Under the deck of a battery cart, a foot-mounted reducer with its motor, about 170 kg, hangs from a horizontal pad and drives a wheel by chain. Design the pad.

Datum: the corner between the main girder's side (x = 0) and a cross wall (y = 0). A second cross wall stands at y = 435.7; at the pad's height it ends at x = 238, to let the chain past. All three can carry the pad.

- Reducer feet: four M16 bolts at x = 138.9 and 238.9, y = 45.7 and 349.7. The reducer must shift 20 each way along y to tension the chain. Its foot spans x = 113.9 to 263.9 and y = 23.7 to 371.7. A jack screw, M16 in the second cross wall at x = 188.9, bears on the foot's end 11 below the pad's underside.
- Chain plane: x = 320.9. The chain's upper run must be seen, felt and oiled from above. A 90 x 216 cover closes that access, with M8 screws at y = 226.2 and 414.2.
- Chain guard: M8 at x = 304.9 and 336.9, y = 42.7. Its upper walls weld to the underside, out to x = 366.4.
- In an emergency stop the chain pulls 57 kN toward +y, up to 224 below the pad.
- Oil and dust; 20 a year.

The chain's pull tips the hanging reducer: 57 kN x 224 / 304 puts about 42 kN on the pair of bolts at y = 45.7. They sit close to a welded edge, so the plate's free lever is short. The other pair presses upward as hard, 86 from the second cross wall, or 106 once the reducer has shifted its 20 to tension the chain. I use 19.05 plate in S355, welded along the girder, the first cross wall and the 238 that the second one offers. Even if the second wall alone held that push, the plate would see at most 42 kN x 106 / (238 x 19.05² / 6) = 309 MPa, below its yield of 345.

Four slots, 18 wide and 58 long overall, run along the chain and give the 40 of travel. The nearest one still leaves 17 of plate to the wall. The chain's pull runs along the slots, so the jack screw takes it, not the bolts' friction. At full travel the foot comes within 3.7 of the wall at y = 0, too near for a fillet under the pad: between x = 110 and 268 that edge is welded from above only.

A window of 70 x 160 with rounded corners opens over the chain. The cover overlaps it by 10 at the sides, and its two M8 threads lie beyond the ends. The plate runs out to x = 378.8, which leaves 12 beyond the guard's wall for a weld.

Slots and window are cut with the outline; the M8 holes are tapped afterwards.

CAD program (build123d, mm):

```python
"""Reducer pad. x and y count from the cart's middle: the brief's datum lies at x = 526.2, y = 574.8. The pad's underside is z = 0."""

import math
from build123d import *

SKIN = 9.53
PLATE = 19.05
AXLE_Y, BAY_Y = 1300, 570
GIRDER_X = 450
GIRDER_W = 152.4
WEB_STEP = 280
TYRE_D = 450
AXLE_Z = TYRE_D / 2
DRIVE_X = 1200
SPROCKET_SHOULDER = 258
SPROCKET_L = 107
CHAIN_PITCH = 38.1
TOOTH_W = 24.1
SMALL_TEETH = 12
LARGE_TEETH = 24
CHAIN_LINKS = 46
SMALL_R, LARGE_R = (CHAIN_PITCH / 2 / math.sin(math.pi / teeth) for teeth in (SMALL_TEETH, LARGE_TEETH))
CHAIN_X = DRIVE_X - SPROCKET_SHOULDER - SPROCKET_L + TOOTH_W / 2


def chain_centres():
    """The distance between the sprockets at which the chain closes."""
    centres = CHAIN_LINKS * CHAIN_PITCH / 3
    for _ in range(20):
        lean = math.asin((SMALL_R - LARGE_R) / centres)
        wrapped = SMALL_TEETH * (0.5 + lean / math.pi) + LARGE_TEETH * (0.5 - lean / math.pi)
        centres = (CHAIN_LINKS - wrapped) * CHAIN_PITCH / 2 / math.cos(lean)
    return centres


CHAIN_CENTRES = chain_centres()
REDUCER_Z = 195
REDUCER_Y = AXLE_Y - math.sqrt(CHAIN_CENTRES ** 2 - (AXLE_Z - REDUCER_Z) ** 2)
FOOT_BOLTS = [(v, w) for v in (-152, 152) for w in (-82, -182)]  # across the reducer, and along it from the chain
REDUCER_PAD_TO = 905
TENSION_TRAVEL = 40
GUARD_SCREW = 16
DRIVE_WEB_FACE = AXLE_Y - WEB_STEP - PLATE / 2
GUARD_FRONT, GUARD_REAR = REDUCER_Y - 120, AXLE_Y + 185
GUARD_SCREW_Y = (GUARD_FRONT - 35, GUARD_REAR + 35)
CHAIN_WINDOW_Y = 895
CHAIN_WINDOW = (70, 160)
CHAIN_COVER_SCREW = 94
BOTH = (1, -1)


def holes(diameter, places):
    with BuildSketch() as sketch:
        with Locations(*places):
            Circle(diameter / 2)
    return sketch.sketch


def beside(centre, step):
    return [(centre[0] + s * step, centre[1]) for s in BOTH]


CHAIN_COVER_SCREWS = [(0, s * CHAIN_COVER_SCREW) for s in BOTH]

with BuildPart() as pad:
    with BuildSketch():
        with Locations((GIRDER_X + GIRDER_W / 2, BAY_Y + SKIN / 2)):
            Rectangle(REDUCER_PAD_TO - GIRDER_X - GIRDER_W / 2, DRIVE_WEB_FACE - BAY_Y - SKIN / 2, align=Align.MIN)
        with Locations(*[(CHAIN_X + w, REDUCER_Y + v) for v, w in FOOT_BOLTS]):
            SlotCenterToCenter(TENSION_TRAVEL, 18, rotation=90, mode=Mode.SUBTRACT)
        add(holes(8, beside((CHAIN_X, GUARD_SCREW_Y[0]), GUARD_SCREW)), mode=Mode.SUBTRACT)  # M8 for the guard
        with Locations((CHAIN_X, CHAIN_WINDOW_Y)):
            RectangleRounded(*CHAIN_WINDOW, 15, mode=Mode.SUBTRACT)
            add(holes(8, CHAIN_COVER_SCREWS), mode=Mode.SUBTRACT)  # M8
    extrude(amount=PLATE)

result = pad.part
```
